Each end of a small air piston's 10 mm stroke needs a soft stop, the same piece at both ends, so 3,000 a year. The piston and the spacer below it are 19.6 mm across. At the top an 11.9 mm rod rises through the middle; at the bottom there is an 8 mm screw recess. The stop is bonded to these faces, which can be recessed up to 1 mm to suit it, and must meet the flat end wall while the metal is still 1.5 mm from it. The top wall has a hole for the rod, 13 mm across at its mouth. The link weighs about 60 g and arrives at 200 mm/s; air then presses it on with up to 314 N. Air must still get in under a seated stop to start the return stroke. Expect oil mist and -5 to 60 °C.

The impact is about 1 mJ (half of 0.06 kg x 0.2²), so the standing air force governs. A ring 18 outside and 12 inside has 132 mm² once its gap is cut. At the top, where the full 314 N acts, the mouth of the rod hole leaves 114 mm² of it bearing, at 2.8 MPa. Nitrile takes that and stands oil.

The 12 mm hole passes the rod at the top and clears the screw recess at the bottom, so one piece serves both ends. The 18 mm outside leaves a 0.8 mm metal rim round a recess.

The ring is 2.5 thick: 1 mm sunk and bonded, 1.5 proud. Nitrile of 70 Shore A has a stiffness of about 10 MPa in so squat a ring, so the full air force squeezes the proud part by about 0.4 mm (2.8 / 10 x 1.5). That leaves about 1.1 mm between metal and wall. A 3 mm gap through the ring lets air reach the middle, so that pressure also acts inside the ring when the piston starts upward. A flat shape like this is simply die cut from sheet.

The part in FreeCAD (millimetres):

```python
"""Cushion pad 20."""

from math import sqrt

import FreeCAD as App
import Part
from FreeCAD import Vector

pad_t, pad_gap = 2.5, 3  # cushion pads; the gap lets air under a seated pad
pad = (18, 12)  # outside, inside


def split_ring(outside, inside, height, gap):
    x = gap / 2
    outer_y = -sqrt((outside / 2)**2 - x**2)
    inner_y = -sqrt((inside / 2)**2 - x**2)
    outer = Part.Arc(Vector(x, outer_y, 0), Vector(0, outside / 2, 0), Vector(-x, outer_y, 0))
    left = Part.LineSegment(Vector(-x, outer_y, 0), Vector(-x, inner_y, 0))
    inner = Part.Arc(Vector(-x, inner_y, 0), Vector(0, inside / 2, 0), Vector(x, inner_y, 0))
    right = Part.LineSegment(Vector(x, inner_y, 0), Vector(x, outer_y, 0))
    profile = Part.Wire([edge.toShape() for edge in (outer, left, inner, right)])
    return Part.Face(profile).extrude(Vector(0, 0, height))


result = split_ring(*pad, pad_t, pad_gap)
Part.show(result)
```
